- The part links a robot's elbow to its wrist, with four 6.5 mm cables running through it.
- Datum: the elbow-side face, x toward the wrist.
- Elbow side, x = 0: mates with a 150 mm flange that has a 99.92 mm spigot, 4 mm high. Eight M6 screws on a 136 mm circle, heads 10 mm across, on this part's side; one 6 mm dowel on the same circle, midway between two screws.
- Wrist side, x = 290: mates with a 140 mm face that has an 84 H7 recess, 5 mm deep. Eight M5 screws on 128 mm, at 15° and 50° to each side of one diameter, heads on this part's side; one 5 mm dowel on the same circle and diameter, in line with the 6 mm one. Under the heads at 15° and 50° on one side of the dowel lies a 4 mm steel plate that holds a hose; it comes in to 54.5 mm from the axis.
- Bending up to 1,030 N m, torsion up to 170 N m. Every kilogram here loads the elbow motor.
- Spray and dust outside; both joints are closed with liquid gasket. 400 a year.

Low mass and a closed, hollow shape point to an aluminium sand casting. One core forms the inside and is held through both open ends; 400 a year doesn't call for a metal mould.

The wall is 6 mm. The tube begins at 61 mm radius, just inside the M6 heads, which come in to 63 mm. It tapers to 48.5 mm at the wrist, where the bending is less. Even with the full 1,030 N m at that thin end, the section modulus of 36,800 mm³ gives 28 MPa.

The end flanges are 10 mm thick and milled on both faces, so the screw heads sit flat. A 100 mm recess and an 84 mm spigot centre the neighbours, and dowels set the angle. Near the wrist there is a small oval boss on the outside. Nothing is fastened to it; leaving it off would save under 10 g.

CAD program (build123d, mm):

```python
"""Forearm tube. Its elbow-side face, the brief's x = 0, lies at x = 256 here; both dowels are on the -z side."""

import math
from functools import cache
from typing import NamedTuple
from build123d import *

STOCK = 3
DRAFT = 1.5
PLAY = 0.04
LEAD = 0.5  # lead-in chamfers
PITCH = {3: 0.5, 4: 0.7, 5: 0.8, 6: 1, 8: 1.25, 10: 1.5, 12: 1.75, 16: 2, 20: 2.5}
CLEAR = {3: 3.4, 4: 4.5, 5: 5.5, 6: 6.6, 8: 9, 10: 11, 12: 13.5, 16: 18}


def spaced(count, start=0):
    return tuple(start + 360 * k / count for k in range(count))


ROOT_D, ROOT_PCD, ROOT_PILOT, ROOT_X = 150, 136, 100, 256
FOREARM_PROFILE = [(61, 268), (59, 300), (57, 390), (51, 500), (48.5, 536)]  # radius, along
FOREARM_WALL, FOREARM_FLANGE_T = 6, 10
FOREARM_BOSS = (472, 16, 18, 57)  # along, length between its centres, width, crown
WRIST_X, WRIST_D, WRIST_PCD, WRIST_PILOT, SPIGOT_H = 546, 140, 128, 84, 4
WRIST_SCREWS = (15, 50)  # degrees to each side of the diameter along z
FLIP = Rot(180, 0, 0)


def under(x, y, z):
    return Location((x, y, z), (180, 0, 0))


def front(x, y, z):
    return Location((x, y, z), (0, 90, 0))


def polar(r, angle):
    return r * math.cos(math.radians(angle)), r * math.sin(math.radians(angle))


def circle(place, pcd, angles, z=0):
    return [place * Pos(*polar(pcd / 2, a), z) for a in angles]


def flipped(places, z=0):
    return [p * Pos(0, 0, z) * FLIP for p in places]


class Holes(NamedTuple):
    """Holes of one size: "drill", "tap" or "ream". A blind one ends in the drill's point, past its depth."""
    name: str
    places: list
    d: float
    depth: float
    kind: str = "drill"
    through: bool = True
    fine: float = 0

    @property
    def pitch(self):
        return self.fine or PITCH[self.d]

    @property
    def drill(self):
        return round(self.d - self.pitch + 0.01, 1) if self.kind == "tap" else round(self.d - 0.2, 1) if self.kind == "ream" else self.d

    @property
    def drilled(self):
        return self.depth + (2.5 * self.pitch if self.kind == "tap" else 1.5 if self.kind == "ream" else 0)


class Seat(NamedTuple):
    """Round seats with a flat floor. over: the metal above their face; cored: what is open as cast; fit: it centres something."""
    name: str
    places: list
    d: float
    depth: float = 0
    over: float = 0
    cored: float = 0
    lead: float = 0
    fit: bool = False


class Ring(NamedTuple):
    """A flat ring round a spigot or a neck. behind: it is the back of a flange."""
    name: str
    place: Location
    inner: float
    outer: float
    over: float
    behind: bool = False


class Pocket(NamedTuple):
    name: str
    place: Location
    long: float
    wide: float
    corner: float
    depth: float
    over: float = 0


class Flat(NamedTuple):
    """A face that is milled right across."""
    name: str
    place: Location
    long: float
    wide: float
    over: float = STOCK


class Frame(NamedTuple):
    """A square face that is milled round a square land."""
    name: str
    place: Location
    inner: float
    outer: float
    over: float


class Notch(NamedTuple):
    """A slot with a round end at its place, which runs out along x."""
    name: str
    place: Location
    long: float
    wide: float
    depth: float
    over: float = 0


def reamed(name, places, d, depth, through=False):
    return Holes(name, places, d, depth, "ream", through)


def tight(name, places, d, depth, through=False):
    """Reamed undersize: a dowel is pressed in."""
    return reamed(name, places, d - (0.02 if d < 8 else 0.03), depth, through)


def clearance(name, places, m, depth):
    return Holes(name, places, CLEAR[m], depth)


def pilot(name, place, d, depth, cored=0, lead=LEAD):
    return Seat(name, [place], d, depth, cored=cored, lead=lead, fit=True)


def spigot_r(d, play=PLAY):
    return (d - play) / 2


def turned(points):
    """The solid of a profile (radius, z) about z."""
    with BuildPart() as solid:
        with BuildSketch(Plane.XZ):
            with BuildLine():
                Polyline(*points, close=True)
            make_face()
        revolve(axis=Axis.Z)
    return solid.part


def hole_profile(f):
    r = f.d / 2
    if isinstance(f, Seat):
        mouth = [(r + f.lead, f.over), (r + f.lead, 0), (r, -f.lead)][not f.over:] if f.lead else [(r, f.over)]
        return [(0, f.over), *mouth, (r, -f.depth), (0, -f.depth)]
    mouth = [(r + LEAD, 0), (r, -LEAD)] if f.kind == "ream" else [(r, 0)]
    if f.through:
        return [(0, 0), *mouth, (r, -f.depth), (0, -f.depth)]
    core = [(f.drill / 2, -f.depth), (f.drill / 2, -f.drilled)] if f.kind != "drill" else []
    return [(0, 0), *mouth, (r, -f.depth), *core, (0, -f.drilled - f.drill / 2 * math.tan(math.radians(20)))]


def cutters(f):
    if isinstance(f, (Holes, Seat)):
        cutter = turned(hole_profile(f))
        return [place * cutter for place in f.places]
    with BuildPart() as cutter:
        with BuildSketch(Plane(f.place).offset(f.over)):
            if isinstance(f, Pocket):
                RectangleRounded(f.long, f.wide, f.corner)
            elif isinstance(f, Flat):
                Rectangle(f.long, f.wide)
            elif isinstance(f, Notch):
                with Locations((f.long / 2, 0)):
                    SlotCenterToCenter(f.long, f.wide)
            elif isinstance(f, Frame):
                Rectangle(f.outer, f.outer)
                Rectangle(f.inner, f.inner, mode=Mode.SUBTRACT)
            else:
                Circle(f.outer / 2)
                Circle(f.inner / 2, mode=Mode.SUBTRACT)
        extrude(amount=-f.over - getattr(f, "depth", 0))
    return [cutter.part]


def machine(*features):
    """Cuts faces, seats, pockets and holes from the part that is being built."""
    for f in features:
        add(cutters(f), mode=Mode.SUBTRACT)


def tangents(circles, inset=0):
    """The straight sides round circles (x, y, r) that are listed anticlockwise."""
    sides = []
    for (x, y, r), (u, v, s) in zip(circles, circles[1:] + circles[:1]):
        out = math.degrees(math.atan2(v - y, u - x) - math.acos((r - s) / math.hypot(u - x, v - y)))
        sides.append((Vector(x, y) + Vector(polar(r - inset, out)), Vector(u, v) + Vector(polar(s - inset, out))))
    return sides


def outline(circles, inset=0):
    sides = tangents(circles, inset)
    with BuildSketch() as shape:
        with BuildLine():
            for (a, b), (c, _) in zip(sides, sides[1:] + sides[:1]):
                Line(a, b)
                TangentArc(b, c, tangent=b - a)
        make_face()
    return shape.sketch.face()


def oblong(x0, x1, y0, y1, r):
    return [(x0 + r, y0 + r, r), (x1 - r, y0 + r, r), (x1 - r, y1 - r, r), (x0 + r, y1 - r, r)]


def tapered(place, *levels):
    """A ruled loft through levels (height, circles, inset)."""
    with BuildPart() as solid:
        loft([place * Pos(0, 0, h) * outline(circles, inset) for h, circles, inset in levels], ruled=True)
    return solid.part


def slab(place, circles, up, down=0, edge=0, inset=0, draft=DRAFT):
    """An outline drawn out to both sides of a parting with draft; edge rounds its far rims."""
    lean = math.tan(math.radians(draft))
    with BuildPart() as solid:
        if draft:
            add(tapered(place, *[(h, circles, inset + abs(h) * lean) for h in sorted({-down, 0, up})]))
        else:
            extrude(place * Pos(0, 0, -down) * outline(circles, inset), amount=up + down, dir=Plane(place).z_dir)
        if edge:
            ends = solid.faces().sort_by(Axis(place.position, Plane(place).z_dir))
            fillet([e for face, h in ((ends[0], down), (ends[-1], up)) if h for e in face.edges()], edge)
    return solid.part


def inside_corners(part):
    """The sharp hollow edges, where one cast shape runs into another."""
    faces_at, found = {}, []
    for face in part.faces():
        for edge in face.edges():
            faces_at.setdefault(edge, []).append(face)
    for edge, faces in faces_at.items():
        a, b = (face.normal_at(edge @ 0.5) for face in (faces[0], faces[-1]))
        if a.dot(b) < 0.94 and part.is_inside(edge @ 0.5 + (a - b).normalized() * 0.2):
            found.append(edge)
    return found


class Casting(NamedTuple):
    """A casting as poured: its outer shape, and the room that cores keep free."""
    outer: Part
    room: Part


def poured(casting):
    add(casting.outer)
    add(casting.room, mode=Mode.SUBTRACT)


ROOT_AT, WRIST_AT = front(ROOT_X, 0, 0), front(WRIST_X, 0, 0)
ROOT_ANGLES = spaced(8, 22.5)
WRIST_ANGLES = tuple(half + side * a for half in spaced(2) for side in (1, -1) for a in WRIST_SCREWS)
FOREARM_CUTS = [
    Seat("root face", [ROOT_AT * FLIP], ROOT_D + 4, over=STOCK, cored=ROOT_PILOT - 2 * STOCK),
    pilot("pilot for the output flange", ROOT_AT * FLIP, ROOT_PILOT, SPIGOT_H + 1, ROOT_PILOT - 2 * STOCK),
    Ring("back of the root flange", ROOT_AT * Pos(0, 0, FOREARM_FLANGE_T), ROOT_PCD - 12, ROOT_D + 2, 5, True),
    clearance("holes for the root screws", flipped(circle(ROOT_AT, ROOT_PCD, ROOT_ANGLES)), 6, FOREARM_FLANGE_T),
    reamed("hole for the root dowel", flipped(circle(ROOT_AT, ROOT_PCD, [0])), 6, 6.5),
    Seat("spigot's end", [WRIST_AT * Pos(0, 0, SPIGOT_H)], WRIST_D + 4, over=STOCK, cored=WRIST_PILOT - 12),
    Ring("wrist face and spigot", WRIST_AT, 2 * spigot_r(WRIST_PILOT), WRIST_D + 4, SPIGOT_H),
    Ring("back of the wrist flange", WRIST_AT * Pos(0, 0, -FOREARM_FLANGE_T) * FLIP, WRIST_PCD - 20, WRIST_D + 2, 5, True),
    clearance("holes for the wrist screws", circle(WRIST_AT, WRIST_PCD, WRIST_ANGLES), 5, FOREARM_FLANGE_T),
    tight("hole for the wrist dowel", circle(WRIST_AT, WRIST_PCD, [0]), 5, 6.5),
]


@cache
def forearm_casting():
    start, end = ROOT_X - STOCK, WRIST_X + SPIGOT_H + STOCK
    first, last = FOREARM_PROFILE[0], FOREARM_PROFILE[-1]
    skin = [(x, r) for r, x in [(first[0], first[1] + 1), *FOREARM_PROFILE[1:-1], (last[0], last[1] - 3)]]
    bore = [(x + way * 6, r - FOREARM_WALL) for (x, r), way in zip(skin, (1, 0, 0, 0, -1))]
    lips = (ROOT_PILOT / 2 - STOCK, WRIST_PILOT / 2 - 6)
    with BuildPart() as outer:
        with BuildSketch():
            with BuildLine():
                Spline(*skin)
                Polyline(skin[0], (first[1] - 1, ROOT_D / 2), (start, ROOT_D / 2), (start, 0), (end, 0), (end, WRIST_D / 2), (last[1] - 1, WRIST_D / 2), skin[-1])
            make_face()
        revolve(axis=Axis.X)
        fillet(inside_corners(outer.part), 3)
        along, long, wide, crown = FOREARM_BOSS
        add(slab(under(along, 0, 10 - crown), [(0, -long / 2, wide / 2), (0, long / 2, wide / 2)], 10, edge=2, draft=8))
        fillet(inside_corners(outer.part), 2)
        add(slab(Pos(), oblong(start, end, -ROOT_D, ROOT_D, 10), ROOT_D, ROOT_D, draft=1), mode=Mode.INTERSECT)
    with BuildPart() as room:
        with BuildSketch():
            with BuildLine():
                Spline(*bore)
                Polyline(bore[0], (first[1] - 2, lips[0]), (start - 1, lips[0]), (start - 1, 0), (end + 1, 0), (end + 1, lips[1]), (last[1], lips[1]), bore[-1])
            make_face()
        revolve(axis=Axis.X)
    return Casting(outer.part, room.part)


with BuildPart() as tube:
    poured(forearm_casting())
    machine(*FOREARM_CUTS)

result = tube.part
```
